This fitting leads air from a soft tube into a thin-walled plastic bellows, and anchors the joint in a holder.

Datum: the outer face of the holder's wall, positive toward the bellows.

- Wall from 0 to 2.4 mm, with a 5 mm round seat that opens sideways through a sprung 4.3 mm mouth.
- The bellows' inlet has a bore of 6.6 ±0.25 mm from 5.4 to 9.9 mm and a 0.3 mm wall. Beyond that it widens.
- Outside the wall, a 6 x 3 mm silicone tube is pushed on.
- Airtight from -50 to +80 kPa. At +80 kPa the air pushes the fitting out of the inlet with 3.2 N.
- The air way should be at least 1.6 mm across.
- The bellows must be replaceable together with its fitting.
- 150,000 a year.

The bellows' bore varies by ±0.25 mm, so the fitting has to stretch it in every case. A 7.1 ±0.06 mm shank is between 0.19 and 0.81 mm larger than the bore. Acetal is stiff beside the 0.3 mm wall that it stretches.

The nose starts at 6.1 mm to find the bore. Behind it, a 7.3 mm ridge comes to lie just past the inlet, where the bellows widens, and resists the 3.2 N (0.08 N/mm² on the 7.1 mm shank).

A 5 mm stem, 2.7 mm long, snaps sideways into the 2.4 mm wall. The shank's end and a 7.5 mm flange hold it there lengthwise. The hose barb is 3.8 mm with a 4.4 mm crest, for a 3 mm bore.

It is injection moulded with a core pin from each end. The front pin hollows the shank to a wall of about 1.6 mm; the rear one leaves a 1.7 mm air way. The mould parts along the axis, so the line along the shank must be free of flash.

The part in build123d (millimetres):

```python
"""Inlet barb. Its shank seals in the bellows' inlet, its ridge springs out where the bellows widens, and its stem snaps into the holder's wall.

y points toward the bellows; the datum, the outer face of the holder's wall, is at y = -11.5."""

import math
from build123d import *

BELLOWS_WALL = 0.3
COLLAR_END = -0.6
COLLAR_CONE = 1.2
INLET_D = 7.2
INLET_BORE = INLET_D - 2 * BELLOWS_WALL
INLET_GRIP = 0.5
BLOCK_BACK = -11.5
BLOCK_END = 2.4
BARB_D, BARB_CREST, BARB_L, SHORT_BARB, AIR_BORE = 3.8, 4.4, 7.5, 6, 1.8  # for 6 x 3 tube
STEM_D = 5
FLANGE_D = 7.5
FLANGE_T = 1
BARB_NOSE = 1
INLET_SHOULDER = BLOCK_BACK - 0.1 - FLANGE_T


def turned(points, axis=Axis.Y):
    """A body of revolution from (radius, distance along the axis) points."""
    flat = {Axis.X: lambda r, s: (s, r, 0), Axis.Y: lambda r, s: (r, s, 0), Axis.Z: lambda r, s: (r, 0, s)}[axis]
    return Solid.revolve(Face(Wire.make_polygon([flat(*p) for p in points])), 360, axis)


def barb(start, sense=1, length=BARB_L, shank=BARB_D, crest=BARB_CREST):
    """The outline of a hose barb, from its shoulder to its tip."""
    return [(r / 2, start + sense * s) for r, s in ((shank, 0), (shank, length - 3.5), (crest, length - 3.2), (shank - 0.1, length))]


def inlet_pins():
    meet = BLOCK_BACK + 1
    cup = [(0, 12), (2.2, 12), (1.9, meet + 3), (AIR_BORE / 2 - 0.05, meet + 1.5), (AIR_BORE / 2 - 0.05, meet), (0, meet)]
    return [turned(cup), air_pin(meet, -35)]


def air_pin(tip, root):
    """A drafted core pin along y."""
    r = AIR_BORE / 2 - 0.05
    return turned([(0, tip), (r, tip), (r + abs(root - tip) * math.tan(math.radians(0.6)), root), (0, root)])


shank, ridge, inside = (INLET_BORE + INLET_GRIP) / 2, COLLAR_END - COLLAR_CONE + 0.4, BLOCK_BACK + BLOCK_END + 0.2
outside = [(shank - 0.5, BARB_NOSE), (shank + 0.1, ridge + 0.4), (shank + 0.1, ridge), (shank, ridge - 0.1), (shank, inside), (STEM_D / 2, inside)]
outside += [(STEM_D / 2, INLET_SHOULDER + FLANGE_T), (FLANGE_D / 2, INLET_SHOULDER + FLANGE_T), (FLANGE_D / 2, INLET_SHOULDER), *barb(INLET_SHOULDER, -1, SHORT_BARB)]
with BuildPart() as part:
    add(turned([*outside, (0, INLET_SHOULDER - SHORT_BARB), (0, BARB_NOSE)]))
    add(inlet_pins(), mode=Mode.SUBTRACT)

result = part.part
```
